- Holds the main rocker switch of a mobile robot, so that the outer shell can come off without any wire on it.
- Datum: top of the base plate, at the plane where the switch's bezel seats.
- Switch: snaps into a cut-out 22 wide and 30 high, centred 44 above the plate. Its barbs grip 2 mm behind the bezel; its body reaches 22 inward.
- Base plate: two M4 threaded holes, 16 inward of the bezel plane and 20 apart, centred on the switch.
- Shell wall: its inner face is 8 outside the bezel plane.
- Load: a thumb pressing inward with 30 N.
- Dry interior; 2,000 a year.

The switch's barbs set the thickness: 2 mm. An angle in DC01 sheet, laser cut with one bend and zinc plated, needs no tool of its own.

The upright is 36 mm wide and 66 mm high, which leaves 7 mm of metal beside and above the cut-out. A thumb tips the rocker at its upper end, 11 mm above the middle of the switch. A 30 N press there, at 55 mm, bends the bracket's foot with 1,650 N mm; across the foot's two holes, 27 x 2² / 6 = 18 mm³, that is 92 MPa. At the lower edge of the cut-out only two 7 mm strips remain, but the lever is down to 26 mm, and the stress is 84 MPa. Both are low for this steel.

The foot points inward, under the switch's body, and is 24 mm long. Its two 4.5 mm holes lie far enough from the bend for the screw heads to sit flat.

CAD program (build123d, mm):

```python
"""Switch bracket."""

from build123d import *

SHEET = 2
CHASSIS_Z = 84
SWITCH_AT = (-197, 145, 128)
SWITCH_HOLE = (22, 30)
SWITCH_FEET = [(SWITCH_AT[0] + 16, SWITCH_AT[1] + s * 10) for s in (1, -1)]
CLEAR = {3: 3.4, 3.5: 3.9, 4: 4.5, 5: 5.5, 6: 6.6, 10: 10.5}
LEFT = (1, 0, 0)
BACK = (0, 1, 0)


def facing(at, way, across=None):
    """A place whose z axis points the given way."""
    return Location(Plane(at, x_dir=across or (BACK if way[0] else LEFT), z_dir=way))


def strip(plane, points, t=SHEET):
    """The section of a bent sheet along its middle line; the inside radius is one thickness."""
    with BuildSketch(plane) as sketch:
        with BuildLine():
            FilletPolyline(*points, radius=1.5 * t)
        trace(line_width=t)
    return sketch.sketch


def angle_bracket(width, foot, high):
    """An upright face on y = 0, with its foot toward -y."""
    with BuildPart() as bracket:
        extrude(strip(Plane.YZ, [(-foot, SHEET / 2), (-SHEET / 2, SHEET / 2), (-SHEET / 2, high)]), width / 2, both=True)
    return bracket.part


x, y, z = SWITCH_AT
with BuildPart() as bracket:
    add(angle_bracket(SWITCH_HOLE[0] + 14, 24, z - CHASSIS_Z + SWITCH_HOLE[1] / 2 + 7))
    with Locations(*[(fy - y, x - fx) for fx, fy in SWITCH_FEET]):
        Hole(CLEAR[4] / 2)
    with Locations(facing((0, 0, z - CHASSIS_Z), BACK)):
        Box(*SWITCH_HOLE, 3 * SHEET, mode=Mode.SUBTRACT)

result = bracket.part
```
